Design the carrier for a terminal box and an air valve block beside a tool setter's pedestal. The pedestal is a 180 mm square steel tube. Datum: the centre line of its back face, at the tube's foot, x to the side and y up.

- Pedestal: M6 threads at x = −40 and 40, y = 190.
- Terminal box, 0.7 kg, 100 × 120 mm, centred at x = 143, y = 212.
- Valve block, 0.6 kg, 96 mm wide and 71 mm high, centred near x = 246, y = 167. Its threads are at y = 162.

Each unit has two M6 threads, 30 mm either side of its centre. Both hang on the pedestal's side of the carrier, next to the tube. The pedestal rides on a track carriage, and somebody will lean on the far end: allow 80 N, toward the tube or away from it. Indoors, wood dust. We need 600 a year.

All six screws can lie in one plane, so a single flat plate reaches from the pedestal to the screws of both units. It is laser cut from S235, brushed on its edges because hands pass it, and zinc plated.

The leaning hand sets the thickness. Pulled away from the tube, the plate bends at the screw at x = 40: 80 N × 250 mm over a section 76 mm high. At 3 mm that is about 175 MPa, under the steel's 235. At 2 mm it would be near 390 MPa, and the plate would stay bent.

The outline follows the units. It is about 70 to 89 mm high over the pedestal, rises behind the terminal box, and drops to a tongue 68 mm high behind the valve block. It ends at x = 290, 4 mm short of the valve block's outer side. Corners are rounded to 5 mm, and all holes are 6.6 mm for M6.

The model, in build123d:

```python
"""Valve plate."""

import math
from build123d import *

FLIP = Rot(180, 0, 0)


def spots(points, z=0, down=False):
    return [Pos(x, y, z) * (FLIP if down else Pos()) for x, y in points]


BRUSHED = 0.3
SHEET = 3
CLEARANCE = {3: 3.4, 4: 4.5, 5: 5.5, 6: 6.6, 8: 9, 10: 11, 12: 13.5, 16: 17.5, 20: 22, 24: 26}


def outline(points):
    """A face through corners (x, y) or (x, y, radius)."""
    spans = []
    for before, here, after in zip(points[-1:] + points[:-1], points, points[1:] + points[:1]):
        corner, r = Vector(*here[:2]), here[2] if len(here) > 2 else 0
        u, v = (Vector(*before[:2]) - corner).normalized(), (Vector(*after[:2]) - corner).normalized()
        half = math.acos(max(-1, u.dot(v))) / 2
        spans.append([corner + u * r / math.tan(half), corner + (u + v).normalized() * (r / math.sin(half) - r), corner + v * r / math.tan(half)] if r else [corner])
    return joined(spans)


def joined(spans):
    edges = []
    for span, following in zip(spans, spans[1:] + spans[:1]):
        if len(span) == 3:
            edges.append(Edge.make_three_point_arc(*span))
        if (following[0] - span[-1]).length > 1e-6:
            edges.append(Edge.make_line(span[-1], following[0]))
    return Face(Wire(edges))


def prism(face, z0, z1, at=Pos(), mode=Mode.ADD):
    extrude(at * Pos(0, 0, z0) * face, z1 - z0, dir=Plane(at).z_dir, mode=mode)


def pierce(d, places, depth=30):
    with Locations(*places):
        Cylinder(d / 2, 2 * depth, mode=Mode.SUBTRACT)


def break_edges(sheet, thick):
    """Breaks the cut edges on both faces of a sheet."""
    sides = {}
    for face in sheet.faces():
        for edge in face.edges():
            sides.setdefault(edge, []).append(face.normal_at(edge @ 0.5))
    chamfer([edge for edge, normals in sides.items() if abs(normals[0].dot(normals[-1])) < 0.01 and abs(edge.length - thick) > 0.01], BRUSHED)


SHELF_SCREWS, JUNCTION_AT, VALVE_AT = [(-40, 190), (40, 190)], (143, 212), (246, 162)
SHELF_PLAN = [(-60, 160, 5), (100, 160, 5), (190, 128, 5), (290, 128, 5), (290, 196, 5), (190, 196, 5), (190, 262, 5), (-60, 230, 5)]
SHELF_UNIT_SCREWS = [(x + dx, y) for x, y in (JUNCTION_AT, VALVE_AT) for dx in (-30, 30)]

with BuildPart() as plate:
    prism(outline(SHELF_PLAN), 0, SHEET)
    break_edges(plate, SHEET)
    pierce(CLEARANCE[6], spots(SHELF_SCREWS + SHELF_UNIT_SCREWS))

result = plate.part
```
